Steel plates, 4 mm thick and 156 x 184 mm, close two openings in the sloping rear of a robot's cast base and carry its connectors. Each opening is 124 x 152 mm, its face is left as cast, and four M6 screws hold the plate at ±68 mm and ±83 mm from the centre; this part must keep dust and splashes out between the two, at 5 to 40 °C. With two to a robot, 600 are used a year.

An as-cast face is uneven, and a thin plate held at four corners cannot press hard rubber into its hollows. Closed-cell foam follows the surface under little force and does not soak up water. It is 5 mm thick and is squeezed to 3.2 mm, so it has 1.8 mm in hand for the casting's unevenness.

The outline matches the plate. The window is 130 x 158 mm, which keeps the edge 3 mm back from the opening, where it cannot hang into the way of the connectors. That leaves a border 13 mm wide.

The window's corners have a radius of 16 mm. This leaves about 8 mm of foam between each 6.6 mm screw hole and the window, so water that creeps in along a screw is still outside the seal. A steel-rule die cuts the whole shape in one stroke.

The part in CadQuery (millimetres):

```python
"""Plate gasket."""

import cadquery as cq

FOAM = 5
CLEAR = {3: 3.4, 4: 4.5, 5: 5.5, 6: 6.6, 8: 9, 10: 11, 12: 13.5, 16: 17.5, 20: 22}
PLATE_W = 156
PLATE_H = 184
PLATE_SCREWS = [(a * 68, b * 83) for a in (-1, 1) for b in (-1, 1)]

thickness = FOAM

window = (
    cq.Workplane("XY")
    .rect(PLATE_W - 26, PLATE_H - 26)
    .extrude(thickness)
    .edges("|Z")
    .fillet(16)
)

plate = (
    cq.Workplane("XY")
    .rect(PLATE_W, PLATE_H)
    .extrude(thickness)
    .edges("|Z")
    .fillet(8)
    .faces(">Z")
    .workplane(origin=(0, 0, thickness))
    .pushPoints(PLATE_SCREWS)
    .hole(CLEAR[6])
    .cut(window)
)

result = plate
```
